Joins a drone's leg to its landing skid. Measure from the skid's axis.
- Skid: a tube of 18 mm outside diameter that passes straight through and may not be drilled.
- Leg: a tube of 18 mm outside and 16 mm inside diameter, square to the skid. Its end stands 19.3 mm from the skid's axis. It may not be drilled either.
- The leg leans 19.5° from upright, across the skid.
- Hard landing: 390 N upward from the skid.
- The ground lies 14 mm below the skid's axis.
- Mud, water and crop spray. Customers replace broken ones with a hex key.
- 1,200 a year, and low mass counts.

Both tubes must be gripped without holes, so this is a clamp: one slit, about 1.5 mm wide, runs from the skid's bore up through the leg's seat. Two M3 screws in ears beside the leg and one between the tubes close it on both. Hexagonal pockets trap the nuts, so one key is enough.

At 1,200 a year a mould pays, and glass-filled nylon keeps it light. The body is 23 mm round, about 2.5 mm thick, and stays above the ground. Slides form the seats and need 0.55° of draft. The skid's seat is drawn from both ends, so it is 18 mm in the middle and only slightly wider outside. The leg's seat would taper one way and grip at one end, so it is moulded small and bored straight to 18.05 mm.

On landing the leg's end stands on a 7.6 mm wide rib, so its push along the leg does not depend on the clamp's grip.

The part in CadQuery (millimetres):

```python
"""Skid tee."""

import math
import cadquery as cq


def cos(angle):
    return math.cos(math.radians(angle))


def tan(angle):
    return math.tan(math.radians(angle))


SIDES = (1, -1)
M3_CLEAR = 3.4
LEG_D = 18
TEE_D, TEE_HALF, TEE_H = 23, 18, 40
LEG_START, TEE_RIB, CORE_D, CORE_L, CORE_DRAFT = 19.3, 7.6, 17.4, 70, 0.55
TEE_EAR, TEE_EAR_T, TEE_BOLT_Y, TEE_SEAT = (14.6, 34.5), 3.3, 14.2, 7.5
COLLAR_BORE = 18.05
SLIT = 1.5
X, Y, Z = cq.Vector(1, 0, 0), cq.Vector(0, 1, 0), cq.Vector(0, 0, 1)


def cone(d0, d1, at, along, length):
    return cq.Workplane(obj=cq.Solid.makeCone(d0 / 2, d1 / 2, length, cq.Vector(*at), along))


TEE_EARS = [(s * TEE_EAR[0], TEE_EAR[1]) for s in SIDES]


def skid_seat(side):
    return cone(LEG_D, LEG_D + 2 * CORE_L * tan(CORE_DRAFT), (0, 0, 0), X * side, CORE_L)


def leg_seat():
    """The leg's socket as moulded, with a rib for the bolt under it, and the slit."""
    def taper(y):
        return (y - LEG_START) * tan(CORE_DRAFT)

    core = cone(CORE_D + 2 * taper(3), CORE_D + 2 * taper(CORE_L + 3), (0, 3, 0), Y, CORE_L)
    foot, top = TEE_RIB / 2 - taper(0), TEE_RIB / 2
    rib = (
        cq.Workplane("XY")
        .polyline([(foot, 0), (top, LEG_START), (-top, LEG_START), (-foot, 0)])
        .close()
        .extrude(TEE_D, both=True)
    )
    slit = (
        cq.Workplane("YZ")
        .polyline([(y, s * (SLIT / 2 + taper(y))) for s, y in ((1, 3), (-1, 3), (-1, CORE_L + 3), (1, CORE_L + 3))])
        .close()
        .extrude(TEE_D, both=True)
    )
    return core.cut(rib).union(slit)


def tee_body():
    skid = cq.Workplane("YZ").circle(TEE_D / 2).extrude(TEE_H, both=True)
    leg = cq.Workplane("XZ").circle((TEE_D - 0.2) / 2).extrude(-2 * TEE_H)
    block = cq.Workplane("XY").rect(2 * TEE_HALF, 2 * TEE_H).extrude(TEE_D, taper=3)
    ears = (
        cq.Workplane("XY")
        .center(0, TEE_EAR[1])
        .slot2D(2 * TEE_EAR[0] + 9.5, 9.5)
        .extrude(TEE_EAR_T + 2, taper=2)
    )
    tee = skid.union(leg).intersect(block).union(ears)
    for x, y, z in [(0, TEE_BOLT_Y, TEE_SEAT), *((*ear, TEE_EAR_T) for ear in TEE_EARS)]:
        trap = (
            cq.Workplane(cq.Plane(origin=(x, y, z), xDir=(0, 1, 0), normal=(0, 0, 1)))
            .polygon(6, 2 * 2.85 / cos(30))  # traps an M3 nut
            .workplane(offset=4.5)
            .polygon(6, 2 * (2.85 + 4.5 * tan(1.5)) / cos(30))
            .loft(ruled=True)
        )
        tee = tee.cut(trap).cut(cone(M3_CLEAR, M3_CLEAR + 0.2, (x, y, 0), Z, z))
    return tee.mirror("XY", union=True)


def make_skid_tee():
    """x along the skid, y up the leg; three screws draw the slit shut."""
    collar = cq.Workplane("XZ", origin=(0, LEG_START, 0)).circle(COLLAR_BORE / 2).extrude(-TEE_H)
    return tee_body().cut(skid_seat(1)).cut(skid_seat(-1)).cut(leg_seat()).cut(collar)


result = make_skid_tee()
```
